A quadcopter's flight controller measures motion, so rotor vibration must not reach it. It rides on this part, which floats on four silicone balls.

- Balls: on a rectangle of 92 × 36 mm, 0.3 N/mm each. Their necks button into 7 mm holes and grip 2.5 mm of thickness.
- Controllers: 100 g, with M3 screws on a square of either 30.5 or 45 mm, centred on the balls' rectangle and parallel to it.
- Slowest rotor speed: 1,500 rpm, which is 25 Hz. Keep the bounce frequency below 17 Hz.
- The part must not flex noticeably itself.
- Sheltered by a canopy; some damp.

One per aircraft, 200 a year.

The balls' grooves fix the thickness at 2.5 mm, so outline and material are what I choose. Laser-cut 6061-T6 is cheap at 200 a year and stiff at this thickness. It is tumbled and painted.

The outline is 110 × 56 mm with 8 mm corners. That leaves at least 5.5 mm of metal outside the ball holes and 3.8 mm outside the larger square's screw holes. Both squares have 3.4 mm holes, so either controller fits. There is a 22 mm window in the middle.

The plate weighs about 37 g. With the controller, 137 g stands on 1.2 N/mm, which gives 15 Hz. A short plate keeps its own bending well above that, so only the balls give.

The part in build123d (millimetres):

```python
"""Avionics plate. Short and stiff, so that only the balls under it give."""

from build123d import *

CLEAR = {3: 3.4, 4: 4.5, 5: 5.5}  # clearance holes
DECK_T = 2.5  # the plate's thickness, which the balls' grooves grip
AVIONICS = (110, 56, 8)
AVIONICS_WINDOW = 22
DAMPER_PITCH = (92, 36)
DAMPER_NECK = 7
CONTROLLER_PITCH = (30.5, 45)  # flight controllers' hole squares

with BuildPart() as plate:
    with BuildSketch():
        RectangleRounded(*AVIONICS)
        with GridLocations(*DAMPER_PITCH, 2, 2):
            Circle(DAMPER_NECK / 2, mode=Mode.SUBTRACT)
        for pitch in CONTROLLER_PITCH:
            with GridLocations(pitch, pitch, 2, 2):
                Circle(CLEAR[3] / 2, mode=Mode.SUBTRACT)
        Circle(AVIONICS_WINDOW / 2, mode=Mode.SUBTRACT)
    extrude(amount=DECK_T)

result = plate.part
```
